- Job: holds the spindle of a rotary indexer still by being pinched near its rim.
- Hub side: lies on a flat seat of 70 mm diameter at the end of a spindle with a 40 mm bore. A 70 mm ring clamps it there with eight M5 screws, equally spaced on a 50 mm circle, about 9 kN each. Four 5 mm spring pins stand on the same circle, 90° apart, midway between screws.
- Rim side: pinched between flat faces from 104 to 120 mm diameter.
- Released, there is 0.1 mm of air on each side. To clamp, the rim must move 0.1 mm along the axis while the hub stays put.
- Load: up to 39 kN of pinch and 440 N m, at the highest air pressure.
- Room: return springs begin at 127 mm diameter.
- Runs dry. 400 a year.

The disc must be stiff in twist and soft along the axis, so it is a flat sheet: hard 301 spring strip, 0.8 mm thick, laser cut.

- **Flexing:** the free span is 17 mm, from the ring's edge to the pinch. As a guided strip, moving 0.1 mm gives 3 × 190,000 × 0.8 × 0.1 / 17² = 158 MPa and costs about 0.5 kN. At 1.5 mm thick it would cost about 3.6 kN.
- **Twist:** shear at the ring's edge is 440,000 / (2π × 35² × 0.8) = 71 MPa.
- **Hub:** friction under the screws carries 2 × 0.1 × 72 kN × 25 mm = 360 N m. The pins take the other 80 N m, 800 N each, or 200 MPa on the edge of the sheet. Alone they would see 1,100 MPa, so the screws must be fully tight.

The outside is 120 mm, the full width of the pinch. The bore is 40.5 mm, the screw holes 5.5 mm and the pin holes 5 mm.

CAD program (FreeCAD, mm):

```python
"""Brake disc."""

import FreeCAD as App
import Part
from FreeCAD import Vector
from math import cos, radians, sin

CLEAR = {3: 3.4, 4: 4.5, 5: 5.5, 6: 6.6, 8: 9}


def through_holes(places, d, depth):
    """Cutters for like holes, which stand out by 1 at both ends."""
    return [Part.makeCylinder(d / 2, depth + 2, Vector(x, y, -1)) for x, y in places]


def passing(places, size, depth):
    return through_holes(places, CLEAR[size], depth)


def pin_holes(places, d, depth):
    """Holes for coiled spring pins, which fill the holes in disc and spindle without play and give where they are out of line."""
    return through_holes(places, d, depth)


def polar(r, angle):
    return r * cos(radians(angle)), r * sin(radians(angle))


def ring(d, count, start=0.0):
    return [polar(d / 2, start + 360 * k / count) for k in range(count)]


BORE_R = 20
DRIVE_PIN = 5
DISC_R = 60
DISC_T = 0.8
END_TAPS, END_PINS = ring(50, 8), ring(50, 4, 22.5)
DISC_HOLES, DISC_PINS = passing(END_TAPS, 5, DISC_T), pin_holes(END_PINS, DRIVE_PIN, DISC_T)


def end_washer(r, t, holes):
    """A flat ring on the spindle's end."""
    bore = Part.makeCylinder(BORE_R + 0.25, t + 2, Vector(0, 0, -1))
    return Part.makeCylinder(r, t).cut([bore] + holes)


result = end_washer(DISC_R, DISC_T, DISC_HOLES + DISC_PINS)
Part.show(result)
```
